A small free-running wheel turns on this pin in a sheet fork, under an indoor robot that needs 40 a year. Measured from the fork's outer face, the two 2 mm ears span 0 to 18 mm and have reamed 4 mm holes; between them sits a plastic hub 13.4 mm long with a 4.1 mm bore, greased. The wheel carries up to 69 N, and the pin must come out with hand tools.

A headed pin with one standard E-clip comes out from one side and needs no thread. It is turned from 303 stainless, which cuts cleanly and doesn't rust where grease is wiped off.

The shank is 3.95 mm, so it slides into the reamed ears with 0.05 mm of play. With the 69 N taken at mid-span, bending is 69 x 14 / 4 = 240 N mm, or 40 MPa. The hub really bears over its whole length, so the true figure is lower.

The 7 mm head is 1.5 mm high, to stand out little at the robot's side. The clip groove starts 18.5 mm from the head, which leaves 0.5 mm of end play over the fork. It is 0.65 mm wide for the 0.6 mm clip, with 1.4 mm of pin beyond it to hold the clip's thrust. Both ends are chamfered 0.3 mm.

CAD program (OpenSCAD, mm):

```openscad
// Axle.

$fn = 96;

LEAD_IN = 0.3;
FORK_GAP = 14;
SHEET = 2;
FORK_W = FORK_GAP + 2 * SHEET;
AXLE_D = 4;
AXLE_PLAY = 0.05;
AXLE_HEAD_D = 7;
AXLE_HEAD_H = 1.5;
CLIP_D = 3.2;
GROOVE_W = 0.65;
AXLE_END = 1.4;
GROOVE_AT = FORK_W + 0.5;  // from under the head
AXLE_L = GROOVE_AT + GROOVE_W + AXLE_END;

module axle() {
    head_r = AXLE_HEAD_D / 2;
    axle_r = (AXLE_D - AXLE_PLAY) / 2;
    clip_r = CLIP_D / 2;

    rotate_extrude()
        polygon([
            // head
            [0, -AXLE_HEAD_H],
            [head_r - LEAD_IN, -AXLE_HEAD_H],
            [head_r, -AXLE_HEAD_H + LEAD_IN],
            [head_r, 0],
            [axle_r, 0],
            // clip groove
            [axle_r, GROOVE_AT],
            [clip_r, GROOVE_AT],
            [clip_r, GROOVE_AT + GROOVE_W],
            [axle_r, GROOVE_AT + GROOVE_W],
            // end
            [axle_r, AXLE_L - LEAD_IN],
            [axle_r - LEAD_IN, AXLE_L],
            [0, AXLE_L]
        ]);
}

axle();
```
